Inside a robot's forearm, wires that twist ±170° with the roll axis end at three plugs. One part has to anchor the wires and hold the plugs above a motor. Origin: wrist axis on the roll axis; x toward the elbow; mm.

- Fixing: a face at y -47 with two M3 threads at x 112.5 and 124.5, z 45; a cover closes it at y -58, and rounds in to y -52 at z 50.
- Enters from -y through a window, x 77.5 to 133.5, z ±40, with corners of radius 8.
- Motor: 40 square round x 102.5, z 0, across the whole forearm.
- A ledge begins at y 32.
- Plug bodies that latch in a panel and are pulled along y: 12.9 × 6.9, 10 × 5 and 12 × 5.
- Two wire bundles of about 6, tied near x 116, y 12 and 20, under z 36.
- Hand force at the plugs; warm, some grease. 300 a year.

Between the motor's top at z 20 and the window's edge at z 40 there are 20 mm for plugs, wires and structure. I use a 4 mm shelf at z 34.5 to 38.5, with everything hung below it.

A 4 mm panel hangs 11 mm down at y -26, with its three windows side by side. Each is 0.6 mm larger than its plug. The panel ends 3.5 mm above the motor. Further in, three slots in the shelf take the ties that end the twist, and the shelf stops at y 29, clear of the ledge. A 3 mm foot turns up outside the window and takes the two screws.

Foot, shelf and panel lie in three planes. At this number a mould doesn't pay, and bent sheet would need insulating from the contacts. Laser-sintered PA12 makes it in one piece, and is tough enough for plugs that are pulled by hand.

CAD program (OpenSCAD, mm):

```openscad
/*
Forearm plug carrier. A shelf over the motor, with a panel for the plugs and slots for the ties that end the twist of the roll axis.

The origin lies on the roll axis, 412.5 from the wrist axis toward the elbow: x here is the brief's x less 412.5.
*/

$fn = 96;
eps = 0.01;

CLEAR_M3 = 3.4;

TIE_PITCH = 12;  // between the foot's two M3 screws
SPLIT5 = 47;
WINDOW_TIE = [-294, -SPLIT5, 45];
TIE_SLOT = [5, 2];

// width and height of each plug
MICRO_FIT_2X4 = [12.9, 6.9];
DF11_2X4 = [10, 5];
DF11_2X5 = [12, 5];

CARRIER_T = 3;
PANEL_T = 4;
FOREARM_PANEL_Y = -26;

// shelf limits
x0 = -329;
x1 = -284;
y0 = -32;
y1 = 29;
z0 = 34.5;
z1 = 38.5;

// plug, x, z
FOREARM_PLUGS = [
    [MICRO_FIT_2X4, -320, 29.5],  // wrist power
    [DF11_2X4, -306, 29.5],       // wrist signal
    [DF11_2X5, -292.5, 29.5],     // tool lines
];
J4_TIE_X = -296;  // the wires twist between these ties, in the elbow and in the forearm
J4_TIE_Y = 16;


module window(plug) {
    square([plug.x + 0.6, plug.y + 0.6], center = true);
}

module slot(size) {
    hull()
        for (side = [-1, 1])
            translate([side * (size.x - size.y) / 2, 0])
                circle(d = size.y);
}

module tie_plate() {
    translate(WINDOW_TIE)
        rotate([90, 0, 0])
            linear_extrude(CARRIER_T)
                difference() {
                    translate([-10, z0 - WINDOW_TIE.z])
                        square([20, 15.5]);
                    for (side = [-1, 1])
                        translate([side * TIE_PITCH / 2, 0])
                            circle(d = CLEAR_M3);
                }
}

// The shelf runs on through the thickness of the tie plate.
module shelf() {
    translate([0, 0, z0])
        linear_extrude(z1 - z0)
            difference() {
                polygon([
                    [x1, -SPLIT5 - CARRIER_T],
                    [x1, y1],
                    [x1 - 24, y1],
                    [x0, 0],
                    [x0, y0],
                    [x1 - 20, -SPLIT5],
                    [x1 - 20, -SPLIT5 - CARRIER_T],
                ]);
                for (y = [-9, 0, 9])
                    translate([J4_TIE_X, J4_TIE_Y + y])
                        slot(TIE_SLOT);
            }
}

module panel() {
    translate([0, FOREARM_PANEL_Y, 0])
        rotate([90, 0, 0])
            linear_extrude(PANEL_T, center = true)
                difference() {
                    translate([x0, z0 - 11])
                        square([x1 - x0, 11 + eps]);
                    for (p = FOREARM_PLUGS)
                        translate([p[1], p[2]])
                            window(p[0]);
                }
}

union() {
    tie_plate();
    shelf();
    panel();
}
```
